A crossed roller bearing in the nose of our robot's elbow housing carries the whole forearm. This part holds its outer ring. Measure from the nose's front face, which reaches at least 54 mm from the axis.

The outer ring is 90 mm outside, and its front lies 2 mm behind the face; the ring's width varies a little. The two rings part at 74 mm. A 68 mm hub turns through the middle, and its 112 mm rim turns 9 mm in front of the face. Fasteners can be reached only through holes drilled in that rim, between its eight M5 threads (98 mm circle, first at 22.5°) and a 4 mm pin at 90°, 47 mm out.

The forearm tilts the bearing with up to 440 N m. Grinding dust must be kept from its seal. 400 a year.

The screws must press on the bearing and not on the housing, whatever the ring's width. So the lip is 2.3 mm long where the ring lies 2 mm deep, and 0.3 mm stays open under the flange. The lip bears between 83 and 90 mm, on the outer ring only.

It is a plain ring, turned from aluminium 6061-T6 tube. At 8 mm thick it leaves 0.7 mm to the turning rim. The 69 mm bore leaves 0.5 mm round the hub. Left open, this gap would keep only coarse dust off the seal: grinding dust is mostly finer than 0.1 mm and would get through. So the gap is packed with grease over its whole 9 mm length, about 1 cm³, when the ring goes onto the hub. The grease catches the dust, and at about one turn a second the hub doesn't throw it out. Wipe the hub's end face clean before the bearing is pressed on against it.

Twelve M4 screws stand on a 100 mm circle, at 11°, 45° and 79° in each quarter. Equal steps of 30° would put some key holes too near the rim's M5 threads; these leave 3.7 mm of metal. Under 440 N m the most loaded screw sees 440,000 × 50/15,000 = 1.5 kN, which M4 carries easily. But the screws pull 6 mm outside the lip, and so dish the ring: at 7 kN each, the full preload of class 12.9, its edge would sink about 0.5 mm and rest on the housing. Tighten them to 2 N m: that gives about 2.5 kN each, and the edge sinks less than 0.2 mm of the 0.3. The heads are sunk 4.5 mm, clear of the rim.

The part in OpenSCAD (millimetres):

```openscad
/* Bearing retainer. z = 0 is the flange's underside, 0.3 mm in front of the nose's face; +z points away from the nose, toward the turning rim. */

$fn = 96;

CLEAR_M4 = 4.5;
LEAD = 0.5;  // lead-in chamfer of seats and spigots
FIT = 0.03;  // a pilot's clearance, taken off the shaft
DRAW_GAP = 0.3;  // stays open under what clamps a bearing's ring, so that the screws bear on the ring however narrow it is

ROLL_OD = 81;
ROLL_BEARING_BORE = 60;
ROLL_BEARING_OUTSIDE = 90;
RETAINER = [8, 2];  // clamps the bearing's outer ring: thickness, and how far its lip enters the seat
RETAINER_PCD = 100;
RETAINER_STARTS = [11, 45, 79];  // its screws stand between the turning rim's threads, and are driven through holes in that rim
RETAINER_SINK = [7.5, 4.5];  // a counterbore's (diameter, depth)
ROOT_D = 112;

ROLL_SHOULDER_R = ROLL_BEARING_BORE / 2 + 4;
RETAINER_LIP = [(ROLL_BEARING_OUTSIDE - FIT) / 2, -RETAINER[1] - DRAW_GAP];
RETAINER_BORE = ROLL_SHOULDER_R + 0.5;  // the narrow gap round the hub is packed with grease at assembly, and so keeps dust off the bearing's seal
RETAINER_PROFILE = [
    [RETAINER_BORE, -1],
    [ROLL_OD / 2 + 1, -1],
    [ROLL_OD / 2 + 1, RETAINER_LIP[1]],
    [RETAINER_LIP[0] - LEAD, RETAINER_LIP[1]],
    [RETAINER_LIP[0], RETAINER_LIP[1] + LEAD],
    [RETAINER_LIP[0], 0],
    [ROOT_D / 2, 0],
    [ROOT_D / 2, RETAINER[0] - LEAD],
    [ROOT_D / 2 - LEAD, RETAINER[0]],
    [RETAINER_BORE + LEAD, RETAINER[0]],
    [RETAINER_BORE, RETAINER[0] - LEAD]
];

module ring(pcd, count, start = 0) {
    for (k = [0 : count - 1])
        rotate([0, 0, start + 360 * k / count])
            translate([pcd / 2, 0, 0])
                children();
}

// A counterbored through hole, down from z = 0
module drilled(d, depth, sink) {
    eps = 0.5;
    translate([0, 0, -depth - eps])
        cylinder(d = d, h = depth + 2 * eps);
    translate([0, 0, -sink[1]])
        cylinder(d = sink[0], h = sink[1] + eps);
}

module retainer() {
    difference() {
        rotate_extrude($fn = 288)
            polygon(RETAINER_PROFILE);
        translate([0, 0, RETAINER[0]])
            for (start = RETAINER_STARTS)
                ring(RETAINER_PCD, 4, start)
                    drilled(CLEAR_M4, RETAINER[0], RETAINER_SINK);
    }
}

retainer();
```
